Two pivots in each drive tray, one for a hand lever and one for its catch, are to share a single part, which makes 400,000 a year. Each goes into a plastic body from one face: a recess 3.6 mm wide and 0.6 deep, then a 1.98 mm hole that ends 16.1 below the face, while the moving part between has a 2.2 mm bore and must turn freely. The lever's supports are 11.0 mm apart and share 270 N at worst; the pin must stay put for 500 swaps in room air, and its end must not stand above the face.

Half of 270 N on a 2 mm section is 135 / 3.14 = 43 MPa in shear, but bending counts for more: spread evenly over the 11 mm, the load gives 270 x 11 / 8 / 0.785 = 470 MPa. So the pin is of bolt steel, hardened and tempered to class 8.8, which yields at 640 MPa; left soft, it could bend. The worst load is to be tested. At 2.0 mm the pin presses into the 1.98 seat and has 0.2 mm of play in the moving part.

At this volume it is cold headed from 23MnB4 wire in one blow, knurled, hardened and tempered, and zinc plated. A short knurl rolled under the head bites into the plastic. A plain shank would overlap the seat by only 0.02 mm, which creep of the plastic could use up, and the pin could then work out. The knurl's 16 straight ridges, 1 mm long and 2.15 mm over their tips, overlap it by 0.17 mm. They end within the wall under the head, which is at least 1.1 mm thick at both pivots, so they stay clear of the moving part.

The shank is 15.4 mm long. With the head seated in its recess it ends 0.1 short of the hole's bottom, so the head always seats first. The head, 2.8 mm wide and 0.5 high, lies 0.1 below the face and has a rounded rim. A 0.3 mm chamfer at the point finds the second support.

CAD program (CadQuery, mm):

```python
"""Pin. z = 0 is the underside of its head, 0.6 below the body's face; the shank points to -Z."""

import cadquery as cq

PIN, PIN_LENGTH, PIN_POINT = 2, 15.4, 0.3
PIN_HEAD, PIN_HEAD_H, PIN_HEAD_R = 2.8, 0.5, 0.3
KNURL, KNURL_LENGTH, KNURL_RIDGES = 2.15, 1, 16  # under the head, bites into the 1.98 seat

head = (
    cq.Workplane("XY")
    .circle(PIN_HEAD / 2)
    .extrude(PIN_HEAD_H)
    .faces(">Z")
    .edges()
    .fillet(PIN_HEAD_R)
)

pin = (
    cq.Workplane("XY")
    .circle(PIN / 2)
    .extrude(-PIN_LENGTH)
    .faces("<Z")
    .edges()
    .chamfer(PIN_POINT)
    .union(head)
)

for i in range(KNURL_RIDGES // 4):  # the corners of each square make four ridges
    ridges = cq.Workplane("XY").polygon(4, KNURL).extrude(-KNURL_LENGTH)
    pin = pin.union(ridges.rotate((0, 0, 0), (0, 0, 1), i * 360 / KNURL_RIDGES))

result = pin
```
